Four of these hold an electronics tray above the battery of a wheeled robot, and also keep the battery from moving sideways.

- Distance from the tub's floor to the tray's underside: 164 mm.
- Floor: 3 mm sheet with a 6.6 mm hole on the post's axis, reached from below, with a 1 mm sealing washer under the screw. Tray: 2 mm sheet with the same hole, reached from above. It rests on the four posts alone, and its sides are 6 mm clear of the tub's walls.
- The battery's flat side is 6.5 mm from the axis, and the tub's wall 15.5 mm on the other side.
- Tray and contents weigh 2.5 kg.
- A sideways knock of 5 g presses the battery on two posts with 700 N in all.
- The tray comes off at every battery exchange.
- Inside a sealed tub; 1,200 a year.

With 6.5 mm to the battery, a 12 mm square bar leaves 0.5 mm of play and guides the pack on its way in. Bright 6061 bar needs no work on its outside. It is faced to 164 mm, then drilled and tapped at both ends.

The knock puts 350 N on one post, spread along its height. As a beam held at its ends it sees 350 × 164 / 8 = 7.2 N·m. The bar's section modulus is 12³ / 6 = 288 mm³, so the stress is 25 MPa, far below the alloy's yield of about 240.

That sum needs a hold at the top, and the tray only ties the four posts together. With no more than that, the 700 N would act 82 mm above the floor and bring 57 N·m to four feet, about 14 N·m each, as the thin tray does little to keep the posts upright. At a yield of 160 MPa the floor's 3 mm aluminium sheet carries 160 × 3² / 6 = 240 N·mm per mm of width. The 7 N·m on each side of a foot would need 30 mm, and the foot is 12 mm wide, so the floor would bend and the posts lean. The tub's designer is therefore asked for a plastic block beside each post, 5.5 mm thick, 20 mm high and 30 mm long, bonded to the wall with its middle 165 mm above the floor and its upper edge chamfered to let the tray in. The blocks stop the tray after 0.5 mm and hold the posts' tops, and the bar is then as strong as the first sum says. Half the 700 N and the tray's own 120 N press on two blocks, which is 4 MPa under the tray's 2 mm edge.

Each end has an M6 thread 14 mm deep, with 2 mm more for the tap. An M6 x 16 screw from below passes floor and washer and still engages 12 mm, two diameters. The tray's end, undone at every exchange, has the same depth of thread. The edges of both ends have 0.5 mm chamfers.

The bar is square because of the tray's screw. A round post has no flats to hold it by, so undoing that screw could unscrew the post from the floor instead. The square's corners reach 8.5 mm from the axis, and the battery's side is at most 7 mm away, even with the battery against the far posts. So the post can turn by about 11° and no further. The floor screw has a plain thread and is fixed in the post with high-strength threadlocker, so that it turns along and stays tight. While it is fitted, a 12 mm spanner holds the post with a flat along the battery's side; an error of 5° would use up the play. At an exchange, a post that has turned can pinch the battery in the same way. Once the tray is off, the spanner sets it straight by the 4 mm that stand above the battery, before the pack is lifted out.

CAD program (OpenSCAD, mm):

```openscad
// Tray post.

$fn = 96;

PITCH = 1;  // M6
TAP_DRILL = 5;
BATTERY_H = 160;
POST_SIDE = 12;  // square, so that it can't turn past the battery's side
POST_THREAD_D = 6;
POST_THREAD_L = 14;
POST_CHAMFER = 0.5;
PAD_FOAM = [24, 240, 6];
PAD_SQUEEZE = 2;
POST_L = BATTERY_H + PAD_FOAM[2] - PAD_SQUEEZE;
eps = 0.01;

function blind_depth(depth) = depth + 2 * PITCH;

// A hole from z = 0 down to the depth.
module hole(d, depth) {
    translate([0, 0, -depth])
        cylinder(d = d, h = depth + eps);
}

// Blind threads that go down from z = 0, with the drill's run-out below them.
module tapped(d, depth) {
    hole(d, depth);
    hole(TAP_DRILL, blind_depth(depth));
}

// A square bar with its end edges chamfered.
module bar(side, length, c) {
    hull() {
        translate([-side / 2, -side / 2, c])
            cube([side, side, length - 2 * c]);
        translate([-side / 2 + c, -side / 2 + c, 0])
            cube([side - 2 * c, side - 2 * c, length]);
    }
}

difference() {
    bar(POST_SIDE, POST_L, POST_CHAMFER);
    mirror([0, 0, 1])
        tapped(POST_THREAD_D, POST_THREAD_L);
    translate([0, 0, POST_L])
        tapped(POST_THREAD_D, POST_THREAD_L);
}
```
